A drive chain in a welding carriage is kept tight by a plastic roller, 22 mm in diameter, 16 mm long, bore 10 mm. You are to design the fixed post that it turns on.

The post stands on an aluminium floor plate 10 mm thick. An M6 × 20 screw comes up through a 6.6 mm slot in that plate, under a 1.6 mm washer; slackening it lets the post shift 7 mm. The chain's middle runs 50 mm above the plate's top, and the roller must be centred on it. When the chain's tight side runs over the roller, it pulls the roller sideways with about 160 N. A steel yoke stands 11.4 mm from the post's axis at the near end of the adjustment.

The roller turns slowly, with little grease and some dust, and has to come off for replacement. One per carriage, 300 a year.

The sideways pull acts 50 mm up, so the foot matters most: 160 N × 50 mm = 8 N m. I give the post a 16 mm shank, broad enough to stand square on the slotted plate and still 3 mm clear of the yoke. Around its threaded hole the section is about 390 mm³, so the stress is only 20 MPa.

The shank ends 42 mm above the plate, where a shoulder carries the roller. Above it the pin is 9.96 mm, a running fit in the 10 mm bore. A circlip groove leaves the roller 0.3 mm of end play and lets it come off.

The M6 thread is 11 mm deep. The screw enters by 20 − 10 − 1.6 = 8.4 mm, so it clamps before it bottoms. Stainless 303 turns easily and gives the roller a surface that needs no plating.

CAD program (CadQuery, mm):

```python
"""Tension post. Heights count from the floor plate's underside, so the post's foot is at z = 10."""

import math
import cadquery as cq

PITCH = {2: 0.4, 3: 0.5, 4: 0.7, 5: 0.8, 6: 1, 8: 1.25}
CIRCLIP = {8: (7.6, 0.8, 3.2), 10: (9.6, 1, 3.3)}  # DIN 471: groove, thickness, lug
RUN = 0.04  # running clearance, off the shaft
WALL = 10
CHAIN_H = 60
TENSION_W = 16
TENSION_BORE = 10
TENSION_POST = 16
TENSION_THREAD = 11
TENSION_H = CHAIN_H - TENSION_W / 2


def tapped(z, m, depth):
    """Blind thread, drilled three pitches deeper, that ends in the drill's point."""
    drill = round(m - PITCH[m], 2)
    bottom = z + depth + 3 * PITCH[m]
    tip = bottom + drill / 2 / math.tan(math.radians(59))
    return (
        cq.Workplane("XZ")
        .polyline([
            (0, z),
            (m / 2, z),
            (m / 2, z + depth),
            (drill / 2, z + depth),
            (drill / 2, bottom),
            (0, tip),
        ])
        .close()
        .revolve(360, (0, 0), (0, 1))
    )


TENSION_CLIP_H = TENSION_H + TENSION_W + 0.3

groove, clip, _ = CIRCLIP[TENSION_BORE]
edge = 0.3

foot = (
    cq.Workplane("XY", origin=(0, 0, WALL))
    .circle(TENSION_POST / 2)
    .extrude(TENSION_H - WALL)
    .faces("<Z or >Z")
    .edges()
    .chamfer(edge)
)
shaft = (
    cq.Workplane("XY", origin=(0, 0, TENSION_H))
    .circle((TENSION_BORE - RUN) / 2)
    .extrude(TENSION_CLIP_H + 2.5 - TENSION_H)
    .faces(">Z")
    .edges()
    .chamfer(edge)
)
clip_groove = (
    cq.Workplane("XY", origin=(0, 0, TENSION_CLIP_H))
    .circle(TENSION_POST / 2)
    .circle(groove / 2)
    .extrude(clip + 0.1)
)

post = foot.union(shaft).cut(clip_groove).cut(tapped(WALL, 6, TENSION_THREAD))

result = post
```
